- Hinges the roof of a toy car to its body and takes the push that raises it by 98°.
- Datum: the hinge axis, roof closed; x left from centre, "ahead" toward the nose.
- Hinge pins: steel Ø2.5, fixed in body lugs whose inner faces are at x ±22.8; they reach in to x ±19.5.
- Push rod: on the left only, 2.7 mm thick, its inner face at x 22.7. Its steel pin has a Ø4 knurled tip, 3 mm long with a 0.4 mm lead-in, 9.9 mm ahead of the axis and 9.9 mm below it.
- Above lies a flat plate, underside 0.6 mm over the axis, with screw holes at x ±5.5, 24 mm ahead; 2.3 × 8 screws pass through it into the roof.
- The roof also offers two rails at x ±20.9, 14.4 to 32.6 mm ahead, undersides 2.2 mm over the axis.
- Load: rod force up to 60 N, with the roof closed, where it acts 10.7 mm from the axis. On the way up the arm grows to 14 mm, but the force falls by more.
- 200,000 a year.

Sixty newtons at 10.7 mm try to twist the bracket off the roof with about 0.64 N m. The two screws stand in a row parallel to the axis and have no arm against that by themselves, so the bracket also bears on the roof's rails. Each side has an upright cheek whose top edge meets a rail, and the screws draw both cheeks up against them. The moment then passes into the roof along the rails.

The cheeks are 3.2 mm thick at the top and leave 0.3 mm to the body's lugs. Their draft leaves 2.9 mm at the rod's pin, whose tip, less its lead-in, bears on 2.6 mm of that, at 60 / (4 × 2.6) = 5.8 MPa on average, and some 46 MPa at the mouth of the hole, because the rod's middle lies 1.7 mm beside the cheek. ABS yields at 40 to 45 MPa, so at full force the mouth gives a little and the load spreads along the hole. With its whole length at 40 MPa the hole carries about 86 N, so it holds the 60 N, but with little to spare; whether the pin stays tight over many lifts is still to be tried. The hinge bores are 2.7 mm, free on their pins; the rod's hole is 3.97 mm, a press fit, and only the left cheek has it.

A 2.8 mm plate joins the cheeks. The screw heads sink 1.2 mm into it. The piece is injection moulded in ABS, with side cores for the three cross holes.

CAD program (FreeCAD, mm):

```python
"""Roof bracket. Its screws draw both cheeks against the roof's rails, so that the lever's moment passes straight into the roof.

Drawn with the roof closed: the hinge axis lies at y = -30, z = 55.5, and ahead is -y."""

import math
import FreeCAD as App
import Part
from FreeCAD import Vector

WALL = 1.6
DRAFT = 1
RIB_DRAFT = 0.6
CLEAR = 2.6
WELL = 4.9
STOUT_RUN = 2.7
LINK_PRESS = 3.97
ROOF_HINGE = (-30, 55.5)
LEVER = 14
LEVER_ANGLE = -135
CHEEK_X = (19.3, 22.5)
SPINE_LINE = [(-49, 57.7), (-66, 57.7), (-80, 54), (-88, 54), (-121, 46.4)]
BRACKET_SCREW = (5.5, -54)
BRACKET_Z = 54.5
BRACKET_FOOT = 53.3


def polar(centre, radius, angle):
    return centre[0] + radius * math.cos(math.radians(angle)), centre[1] + radius * math.sin(math.radians(angle))


def shifted(point, by):
    return point[0] + by[0], point[1] + by[1]


LEVER_CLOSED = polar(ROOF_HINGE, LEVER, LEVER_ANGLE)


def pair(*solids):
    return [*solids, *(solid.mirror(Vector(0, 0, 0), Vector(1, 0, 0)) for solid in solids)]


def rim_of(outline, x):
    """The (y, z) outline at x as a wire of lines and arcs; a corner may have a radius as its third figure."""
    points, runs = [Vector(x, p[0], p[1]) for p in outline], []
    for k, here in enumerate(points):
        if len(outline[k]) < 3:
            runs.append([here])
            continue
        radius = outline[k][2]
        back = (points[k - 1] - here).normalize()
        go = (points[(k + 1) % len(points)] - here).normalize()
        half = back.getAngle(go) / 2
        inward = (back + go).normalize()
        reach = radius / math.tan(half)
        runs.append([here + back * reach, here + inward * (radius / math.sin(half) - radius), here + go * reach])
    edges = []
    for run, following in zip(runs, runs[1:] + runs[:1]):
        if len(run) > 1:
            edges.append(Part.Arc(*run).toShape())
        edges.append(Part.LineSegment(run[-1], following[0]).toShape())
    return Part.Wire(edges)


def pad(x0, x1, y0, y1, start, end, draft):
    """A rectangular block that narrows by its draft from start to end."""
    rims = []
    for z in (start, end):
        d = (z - start) * math.tan(math.radians(draft))
        rims.append(Part.makePolygon([Vector(x0 + d, y0 + d, z), Vector(x1 - d, y0 + d, z),
                                      Vector(x1 - d, y1 - d, z), Vector(x0 + d, y1 - d, z),
                                      Vector(x0 + d, y0 + d, z)]))
    return Part.makeLoft(rims, True, True)


def fin(outline, x0, x1, root):
    """A plate with this (y, z) outline, from x0 to x1 at the height root, that thins with draft downward."""
    lean = math.tan(math.radians(RIB_DRAFT))
    low, high = min(p[1] for p in outline) - 1, max(p[1] for p in outline) + 1
    section = [Vector(x0 + lean * (root - low), -80, low), Vector(x1 - lean * (root - low), -80, low),
               Vector(x1 - lean * (root - high), -80, high), Vector(x0 + lean * (root - high), -80, high)]
    wedge = Part.Face(Part.makePolygon(section + section[:1])).extrude(Vector(0, 80, 0))
    plate = Part.Face(rim_of(outline, x0 - 1)).extrude(Vector(x1 - x0 + 2, 0, 0))
    return plate.common(wedge).Solids[0]


CHEEK = [(-63, SPINE_LINE[0][1]), (-63, BRACKET_FOOT - 0.3), (-52, 51, 10), (*shifted(LEVER_CLOSED, (-2.2, -5.8)), 3.8), (*shifted(LEVER_CLOSED, (5.2, -2)), 3.8),
         (*shifted(ROOF_HINGE, (5.8, 3.6)), 3.3), (-40, BRACKET_Z + 4), (-44, SPINE_LINE[0][1])]

bracket = Part.makeBox(52, 19, BRACKET_Z + WALL - BRACKET_FOOT, Vector(-26, -63, BRACKET_FOOT))
uprights = [e for e in bracket.Edges if e.BoundBox.ZLength > 1]
bracket = bracket.makeFillet(1, uprights)

bracket = bracket.multiFuse(pair(
    fin(CHEEK, *CHEEK_X, BRACKET_Z + 4),
    pad(24.4, 25.8, -61.8, -50, BRACKET_Z + 1, BRACKET_Z + 4.4, DRAFT))).removeSplitter()

holes = [Part.makeCylinder(STOUT_RUN / 2, 60, Vector(-30, *ROOF_HINGE), Vector(1, 0, 0)),
         Part.makeCylinder(LINK_PRESS / 2, 30, Vector(0, *LEVER_CLOSED), Vector(1, 0, 0))]
for x in (BRACKET_SCREW[0], -BRACKET_SCREW[0]):
    for d, top in ((CLEAR, 60), (WELL, BRACKET_Z)):
        holes.append(Part.makeCylinder(d / 2, top - 45, Vector(x, BRACKET_SCREW[1], 45)))
for hole in holes:
    bracket = bracket.cut(hole)

result = bracket.removeSplitter()
Part.show(result)
```
